Behind a 37.5 × 29.5 mm opening in a 2 mm plastic front sits a small colour display, which needs a clear cover against fingers and dust. The cover lies in a pocket of 46.9 × 35 mm behind the front; the opening's middle is 3.5 mm to the right of the display's and level with it. The display, 46.6 × 34.6 mm, sticks to the cover's back by its own adhesive frame, and a foam pad behind presses both forward with about 10 N. The display's edges should not show when it is dark. The unit contains mains, so plastics must be flame retardant. The yearly number is 4,000.

A flat piece is enough, because the pocket locates it and the foam holds it. It is cut on a steel-rule die from smoked, flame-retardant polycarbonate sheet. The smoke tint hides the display's edges when it is off, and polycarbonate does not shatter under a knock.

The outline is 46.6 × 34.6 mm, the same as the display's, so the two can be lined up by their edges when they are stuck together, and both drop into the 46.9 × 35 mm pocket. The sheet overlaps the opening by 8 mm on the left, 2.5 mm above and below, and 1 mm on the right, so the 10 N seats it on all four sides.

It is 1 mm thick. Corners of 1 mm radius suit the die.

CAD program (build123d, mm):

```python
"""Display window."""

from build123d import *

PCB_SCREW = 3.2
LCD = (46.6, 34.6, 2.5)
WINDOW_T = 1
WINDOW_R = 1
size = LCD[:2]
thickness = WINDOW_T
radius = WINDOW_R
centre = (0, 0)
holes = ()
hole = PCB_SCREW
parts = ()

with BuildPart() as piece:
    with BuildSketch():
        with Locations(centre):
            RectangleRounded(*size, radius)
        if holes:
            with Locations(holes):
                Circle(hole / 2, mode=Mode.SUBTRACT)
        for pins, places in parts:
            for x, y, drill in pins:
                with Locations([(u + x, v + y) for u, v in places]):
                    Circle(drill / 2, mode=Mode.SUBTRACT)
    extrude(amount=thickness)

result = piece.part
```
